Between a motor's shaft and its encoder sits a loose middle piece that passes on rotation while the two axes may be slightly offset. Please design it; we build 20,000 motors a year.

Two identical steel hubs face each other, 7.8 mm apart. Each has two lugs, 4 mm wide and 3 mm high, that reach from 4 to 8 mm radius along one diameter, with 0.5 mm chamfers. The lugs of one hub stand at 90° to those of the other. The bore round the piece is at least 19 mm.

It turns at up to 3,000 rpm, runs warm and dry for life, and passes about 0.02 N m. The encoder reads 131,072 counts a turn, so there must be no play in rotation, cold or warm. The second hub is pushed in blind.

It slides on steel without grease, so it is acetal. A disc 16 mm across matches the lugs' reach and leaves at least 1.5 mm round it for the offset.

At 7 mm thick it keeps 0.4 mm to each hub. A slot 3 mm deep crosses each face, the two at 90°, with 1 mm of material between them. With the slider centred, the lugs enter 2.6 mm and end 0.4 mm short of the floor.

The slots are 3.96 mm wide on 4 mm lugs. Acetal grows faster than steel, and this small squeeze is there so that no play opens when it is warm. Moulding alone won't hold that, so the slots are milled to size with each flank within 0.01 mm. Lead-ins of 0.5 mm at the mouths meet the lugs' chamfers.

The mould parts at mid-thickness, and rim and 8.5 mm bore are drafted both ways from there.

The part in FreeCAD (millimetres):

```python
"""Coupling slider."""

import FreeCAD as App
import Part
from FreeCAD import Vector

LEAD_IN = 0.5
HUB_D = 16
LUG_W = 4
SLIDER_T = 7
SLIDER_BORE = 8.5
SLOT_DEPTH = 3
SLOT_W = LUG_W - 0.04  # just tight on the lugs when warm, so that there is no backlash; lugs and slots have a lead-in


def half_section(*points):
    """The half section (radius, z) of a round piece."""
    corners = [Vector(r, 0, z) for r, z in points]
    return Part.Face(Part.makePolygon(corners + corners[:1]))


rim, bore = HUB_D / 2, SLIDER_BORE / 2
slider = half_section(
    (bore + 0.05, 0),
    (rim - 0.05, 0),
    (rim, SLIDER_T / 2),
    (rim - 0.05, SLIDER_T),
    (bore + 0.05, SLIDER_T),
    (bore, SLIDER_T / 2),
).revolve(Vector(0, 0, 0), Vector(0, 0, 1), 360)

side = SLOT_W / 2
profile = [
    Vector(-HUB_D, y, z)
    for y, z in (
        (-side - 2 * LEAD_IN, -LEAD_IN),  # lead-ins
        (side + 2 * LEAD_IN, -LEAD_IN),
        (side, LEAD_IN),
        (side, SLOT_DEPTH),
        (-side, SLOT_DEPTH),
        (-side, LEAD_IN),
    )
]
slot = Part.Face(Part.makePolygon(profile + profile[:1])).extrude(Vector(2 * HUB_D, 0, 0))
# the slot in the other face runs crosswise
cross_slot = slot.rotated(Vector(0, 0, SLIDER_T / 2), Vector(1, 1, 0), 180)
slider = slider.cut(slot).cut(cross_slot)

result = slider
Part.show(result)
```
